Design the clamp screw for a small laboratory rod joint. It is turned by gloved fingers, then nipped up with a hex key, and its end presses a steel rod into a seat.

Distances are from the axis of the joint's round body, 25 mm across, along the screw's own axis:

- tapped hole M6 × 1 in anodised aluminium, full thread from 7 to 12 mm, outer wall at 12.5 mm;
- face of the clamped rod at 2.8 mm (10 mm rod) to 6.5 mm (13 mm rod, as the stem of a T).

Sideways from the screw's axis, the body's end face is 5.2 mm away; on the other side a second rod's surface is 13.3 mm away, and fingertips must fit between.

- Key: 3 mm, ISO 2936.
- Torque: 0.3 N m by fingers, 1.5 N m by key.
- No grease; wiped with water and 70% ethanol.
- 3,000 a year.

Stainless 303 runs dry in anodised aluminium without galling, stands the cleaning and turns freely, so the screw is one piece turned from bar.

The head is 10.4 mm across: its rim comes level with the end face and leaves 8.1 mm to the second rod. Fingers at 0.3 N m push with about 29 N on each side, so the rim is knurled, with sunk diamonds that leave no points to tear gloves.

A 12.5 mm shank lets the tip reach the body's axis, 2.8 mm beyond what the thinnest rod needs. On that rod, the 2.5 mm thread relief stays just outside the wall. At its 4.6 mm neck, 1.5 N m gives 16 × 1,500 / (π × 4.6³) = 78 MPa in shear.

The 3 mm socket is 4 mm deep and stays within the 4.5 mm head. Its pilot hole reaches the head's underside, and the drill point runs 0.9 mm further, into the blend between head and neck. The blend is thick enough there that the neck's 78 MPa still governs.  The tip is flat, with a 0.8 mm chamfer to start the thread.

The part in build123d (millimetres):

```python
"""Knurled screw. The head stands on z = 0 and the shank points down."""

from math import pi, radians, tan
from build123d import *

THREAD_D = 6
SHANK_L = 12.5  # run right in, the tip reaches the body's axis
TIP_C = 0.8  # chamfer round a flat tip
NECK_D, NECK_L, NECK_R = 4.6, 2.5, 1  # thread relief
HEAD_D, HEAD_H, HEAD_C = 10.4, 4.5, 0.5
KNURL_PITCH, KNURL_ANGLE, KNURL_DEPTH = 1.2, 30, 0.3  # rolled, with sunk diamonds: DIN 82 RGV
KNURL_MOUTH, KNURL_FLOOR = 0.95, 0.2  # a pit's size, as shares of its diamond
KNURL_TEETH, KNURL_ROW = round(pi * HEAD_D / KNURL_PITCH), KNURL_PITCH / 2 / tan(radians(KNURL_ANGLE))
SOCKET_AF, SOCKET_SINK_D = 3.05, 3.7  # for a 3 mm hex key, ISO 2936
SOCKET_H = 4
PILOT_D, PILOT_H, DRILL_POINT = 3.1, 4.5, 118  # with chip room for the broach
POINT_H = PILOT_D / 2 / tan(radians(DRILL_POINT / 2))


def knurl_pit():
    """One sunk diamond in the head's rim, on the x axis."""
    with BuildPart() as pit:
        for depth, share in ((0, KNURL_MOUTH), (KNURL_DEPTH, KNURL_FLOOR)):
            across, along = share * KNURL_PITCH / 2, share * KNURL_ROW
            with BuildSketch(Plane.YZ.offset(HEAD_D / 2 - depth)):
                Polygon((across, 0), (0, along), (-across, 0), (0, -along))
        loft()
    return pit.part


pit = knurl_pit()
with BuildPart() as screw:
    with BuildSketch(Plane.XZ) as outline:
        Rectangle(HEAD_D / 2, HEAD_H, align=Align.MIN)  # head
        chamfer(outline.vertices().group_by(Axis.X)[-1], HEAD_C)
        Rectangle(THREAD_D / 2, SHANK_L, align=(Align.MIN, Align.MAX))  # shank
        chamfer(outline.vertices().group_by(Axis.Y)[0].sort_by(Axis.X)[-1], TIP_C)
        Rectangle(NECK_D / 2 + NECK_R, NECK_R, align=(Align.MIN, Align.MAX))  # blend under the head
        with Locations((NECK_D / 2 + NECK_R, -NECK_L / 2)):  # thread relief
            SlotOverall(NECK_L, 2 * NECK_R, rotation=90, mode=Mode.SUBTRACT)
    revolve(axis=Axis.Z)
    for row in range(-2, 3):  # knurl, in staggered rows
        with Locations((0, 0, HEAD_H / 2 + row * KNURL_ROW)), PolarLocations(0, KNURL_TEETH, row * 180 / KNURL_TEETH):
            add(pit, mode=Mode.SUBTRACT)
    with Locations((0, 0, HEAD_H)):  # pilot hole
        CounterSinkHole(PILOT_D / 2, SOCKET_SINK_D / 2, depth=PILOT_H, counter_sink_angle=90)
    with Locations((0, 0, HEAD_H - PILOT_H - POINT_H / 2)):
        Cone(0, PILOT_D / 2, POINT_H, mode=Mode.SUBTRACT)
    with BuildSketch(Plane.XY.offset(HEAD_H)):  # hexagon socket
        RegularPolygon(SOCKET_AF / 2, 6, major_radius=False)
    extrude(amount=-SOCKET_H, mode=Mode.SUBTRACT)

result = screw.part
```
